- Job: pass the thrust of a ball nut to the carriage above it.
- Datum: the screw's axis, and the face on which the nut's flange seats.
- Nut: body 36 mm in diameter, 37 mm long behind the flange; four M6 on a 47 mm circle, at 45° to the vertical.
- Carriage: flat roof 22.5 mm above the axis, reaching 64 mm back from the flange face. It is screwed down from above with four M4, 17 mm to either side of the axis, 25 and 55 mm back from that face. It has two crosswise slots for 4 mm pins, which take the thrust, 17 mm to either side and 40 mm back.
- Height: guides, carriage and this part together may miss the screw's height by 0.22 mm. The nut must not be bent by that.
- Room: 43 mm between guide blocks; channel floor 26 mm below the axis.
- Thrust: 362 N continuous, 1.08 kN peak, 2.7 kN in a driven overrun.
- Dry, greased surroundings.
- 600 a year.

The nut must sit square to its flange face yet be free to find its height. I mill the bracket from a 6061-T6 block and cut the seat and bolt circle in one clamping, so that they agree.

The seat is bored to 36.5 mm, which gives the nut 0.25 mm each way, more than the 0.22 mm of possible error. Once the screw has set its height, four M6 screws hold the flange by friction.

The block is 42.4 mm wide, 0.3 mm clear of the guide blocks on each side, and leaves about 3 mm of wall beside the bore. It is 64 mm long, so the nut's body is wholly inside. A 21 mm slot opens the bore below.

On top are four M4 threads and two press holes for 4 mm dowels, 6 mm deep. In an overrun each dowel takes 1.35 kN, or 1,350 / (4 × 6) = 56 MPa on the aluminium.

CAD program (FreeCAD, mm):

```python
"""Nut bracket.

x = 0 is its near face, and the nut's flange seats on the far one, at x = 64; the screw's axis is at y = 0, z = 36.
"""

import FreeCAD as App
import Part
from FreeCAD import Vector
from math import cos, radians

AXIS_Z = 36  # height of the screw's axis
PITCH = {2: 0.4, 3: 0.5, 4: 0.7, 5: 0.8, 6: 1}
DOWEL_L = 12
PRESS_D = 3.98
LEAD_IN = 0.5
TUNNEL_Z = 58.5
NUT_D = 36
NUT_PCD = 47
NUT_BRACKET_L, NUT_BRACKET_Z, NUT_BRACKET_CHAMFER, NUT_BRACKET_SLOT = 64, 14.5, 2.5, 21
NUT_BRACKET_W = 42.4  # one width all along, which passes between the blocks
NUT_BRACKET_BEVEL, NUT_THREAD = 1, 12
NUT_SEAT_D = NUT_D + 0.5  # the nut takes the screw's height in this play, and its flange screws then hold it
HANGER_Y, HANGER_X, HANGER_DOWEL_X, HANGER_THREAD = 17, (9, 39), 24, 9  # from the bracket's near face


def row(middle, pitch, count):
    return [middle + (i - (count - 1) / 2) * pitch for i in range(count)]


def both_sides(xs, y):
    return [(x, side * y) for side in (1, -1) for x in xs]


def square(pitch, z=0):
    """Four (y, z) places about a centre at height z."""
    return [(y, z + dz) for dz in row(0, pitch, 2) for y in row(0, pitch, 2)]


HANGER_HOLES, HANGER_DOWELS = both_sides(HANGER_X, HANGER_Y), both_sides([HANGER_DOWEL_X], HANGER_Y)
NUT_SQUARE = NUT_PCD * cos(radians(45))
ALONG_X = Vector(1, 0, 0)
UP = Vector(0, 0, 1)


def outline(corners):
    """A face through corners (y, z), at x = 0."""
    points = [Vector(0, y, z) for y, z in corners]
    return Part.Face(Part.makePolygon(points + points[:1]))


def mirrored(half):
    return [(-u, v) for u, v in reversed(half)]


def on_top(places, z):
    """Points on a level face at the (x, y) places."""
    return [Vector(x, y, z) for x, y in places]


def on_end(places, x):
    """Points on an end face at the (y, z) places."""
    return [Vector(x, y, z) for y, z in places]


def holes(part, points, way, d, depth):
    """Cut holes from the points; way points out of the metal."""
    return part.cut([Part.makeCylinder(d / 2, depth, point, -way) for point in points])


def drilled_depth(size, thread):
    return thread + 3 * PITCH[size]


def tapped_holes(part, points, way, size, thread):
    part = holes(part, points, way, size, thread)
    return holes(part, points, way, size - PITCH[size], drilled_depth(size, thread))


def lead_in(part, points, way, d):
    return part.cut([Part.makeCone(d / 2 + LEAD_IN, d / 2, LEAD_IN, point, -way) for point in points])


def nut_bracket_section():
    y = NUT_BRACKET_W / 2
    half = [(y - NUT_BRACKET_CHAMFER, NUT_BRACKET_Z), (y, NUT_BRACKET_Z + NUT_BRACKET_CHAMFER),
            (y, TUNNEL_Z - NUT_BRACKET_BEVEL), (y - NUT_BRACKET_BEVEL, TUNNEL_Z)]
    return outline(half + mirrored(half))


bracket = nut_bracket_section().extrude(ALONG_X * NUT_BRACKET_L)
nut_seat = on_end([(0, AXIS_Z)], NUT_BRACKET_L)
bracket = holes(bracket, nut_seat, ALONG_X, NUT_SEAT_D, NUT_BRACKET_L)
bracket = lead_in(bracket, nut_seat, ALONG_X, NUT_SEAT_D)
bracket = bracket.cut(Part.makeBox(NUT_BRACKET_L, NUT_BRACKET_SLOT, AXIS_Z, Vector(0, -NUT_BRACKET_SLOT / 2, 0)))
bracket = tapped_holes(bracket, on_end(square(NUT_SQUARE, AXIS_Z), NUT_BRACKET_L), ALONG_X, 6, NUT_THREAD)
bracket = tapped_holes(bracket, on_top(HANGER_HOLES, TUNNEL_Z), UP, 4, HANGER_THREAD)
bracket = holes(bracket, on_top(HANGER_DOWELS, TUNNEL_Z), UP, PRESS_D, DOWEL_L / 2)

result = bracket.removeSplitter()
Part.show(result)
```
